Three inductive switches, M12 x 1 with 4 mm range, must tell a truck's controller when its steering points straight ahead and when it has passed its ±90° range, before solid stops at ±95°. About the steering axis, with 0° through the trigger at straight ahead, a 13 mm round trigger moves at a radius of 91 mm. Its top is 19 mm below the tops of two fixed posts, which stand at a radius of 135 mm, at ±45°, and take M6 screws. The motor turning in the middle has a radius of 63 mm. The holder is fitted last, from above, past a brake lever that reaches out 98 mm at 180°. The load is only the switches' weight; 100 are needed a year.

The trigger covers 6.5 / 91 mm, or 4°, to either side of its middle. Limit switches centred at ±97° therefore meet its edge at about 93°, between the range and the stops.

The holder follows the trigger's path as an arc 30 mm wide, which leaves 13 mm to the motor and carries the switches' lock nuts. It stops just beyond the limit switches, and the open side lets it pass the brake lever. Two arms 22 mm wide run out to the posts, with 6.6 mm holes.

It is flat, so it is laser cut from 4.76 mm S235 and zinc plated. The three holes are tapped M12 x 1. The switches screw down through them until about 2 mm remains above the trigger, and a nut locks each one. That makes the gap adjustable without shims.

The part in FreeCAD (millimetres):

```python
"""Switch arc. Holds the three steering switches over the trigger's path."""

import math
import FreeCAD as App
import Part
from FreeCAD import Vector

PLATE_5 = 4.76
CLEAR = {3: 3.4, 4: 4.5, 5: 5.5, 6: 6.6, 8: 9, 10: 11, 12: 13.5}  # clearance holes, ISO 273 medium
INNER_PCD = 182
SWITCH_ANGLES = (-97, 0, 97)
SWITCH_POST_REACH = 135
SWITCH_POST_ANGLES = (-45, 45)


def polar(reach, angle):
    return Vector(reach * math.cos(math.radians(angle)), reach * math.sin(math.radians(angle)), 0)


def plate(*curves):
    return Part.Face(Part.Wire([c.toShape() for c in curves])).extrude(Vector(0, 0, PLATE_5))


radius = INNER_PCD / 2
start, middle, end = SWITCH_ANGLES
outer = [polar(radius + 15, a) for a in SWITCH_ANGLES]
inner = [polar(radius - 15, a) for a in SWITCH_ANGLES]
arc = plate(
    Part.Arc(*outer),
    Part.Arc(outer[2], polar(radius, end) + polar(15, end + 90), inner[2]),
    Part.Arc(inner[2], inner[1], inner[0]),
    Part.Arc(inner[0], polar(radius, start) + polar(15, start - 90), outer[0]),
)

# The post arms start inside the arc and end round
a = Vector(radius, -11, 0)
b = Vector(SWITCH_POST_REACH, -11, 0)
c = Vector(SWITCH_POST_REACH, 11, 0)
d = Vector(radius, 11, 0)
arm = plate(
    Part.LineSegment(a, b),
    Part.Arc(b, Vector(SWITCH_POST_REACH + 11, 0, 0), c),
    Part.LineSegment(c, d),
    Part.LineSegment(d, a),
)
arms = [arm.rotated(Vector(0, 0, 0), Vector(0, 0, 1), angle) for angle in SWITCH_POST_ANGLES]
arc = arc.multiFuse(arms).removeSplitter()

for angle in SWITCH_ANGLES:
    arc = arc.cut(Part.makeCylinder(12 / 2, PLATE_5, polar(INNER_PCD / 2, angle)))  # M12 x 1
for angle in SWITCH_POST_ANGLES:
    arc = arc.cut(Part.makeCylinder(CLEAR[6] / 2, PLATE_5, polar(SWITCH_POST_REACH, angle)))

result = arc
Part.show(result)
```
